This ring is the outside of a drone motor's rotor. It holds the magnets and closes their magnetic circuit.

Depths run down from the shoulder of the rotor's cap. The shoulder is 70 mm across. Below it a spigot, 66.56 mm in diameter and 2 mm deep, enters the ring. Then come 28 magnets in a cage, 66.56 mm over the outside, from 2 to 18 mm. Each is about 6.3 mm wide and sends roughly 1 T outward; together they weigh 38 g. The fixed deck under the motor is 29 mm below the shoulder, and air must get in between.

Top speed is 7,550 rpm and peak torque 2 N m. The rotor gets spray mist and wet cloths. We need 1,200 a year.

The ring must carry magnetic flux, so it has to be steel; aluminium would carry next to none. Half of each magnet's flux runs round through the wall: 1 T x 3.1 mm / 1.7 mm = 1.8 T. That is close to what mild steel takes, so the wall uses the full width between the 66.6 mm bore and the cap's 70 mm.

Strength is no issue. At 7,550 rpm the magnets and the ring's own mass stretch it with about 9 MPa.

It is 20 mm long: 2 mm over the spigot, 16 mm over the magnets and 2 mm beyond them, which leaves 9 mm above the deck for air. The bore gives cap and magnets 0.04 mm of room on the diameter for adhesive, with a 0.3 mm chamfer at the cap's end.

It is turned from S235 tube and painted outside against rust. Spray mist also reaches the lower end and the 2 mm of bore below the magnets; these are painted once the magnets are glued in, since paint in the bore would take up their 0.04 mm of room.

The part in OpenSCAD (millimetres):

```openscad
// Rotor ring. Z points up from the deck under the motor; the cap's shoulder is at Z = 29.

$fn = 96;

motor_d = 70;
ring_bore = 66.6;
ring_z = 9;
ring_h = 20;
cap_seat_z = ring_z + ring_h;

ring_inside = [
    [ring_bore / 2 + 0.3, cap_seat_z],
    [ring_bore / 2, cap_seat_z - 0.3],
    [ring_bore / 2, ring_z]
];
profile = concat([[motor_d / 2, ring_z], [motor_d / 2, cap_seat_z]], ring_inside);

module rotor_ring() {
    rotate_extrude($fn = 180)
        polygon(profile);
}

rotor_ring();
```
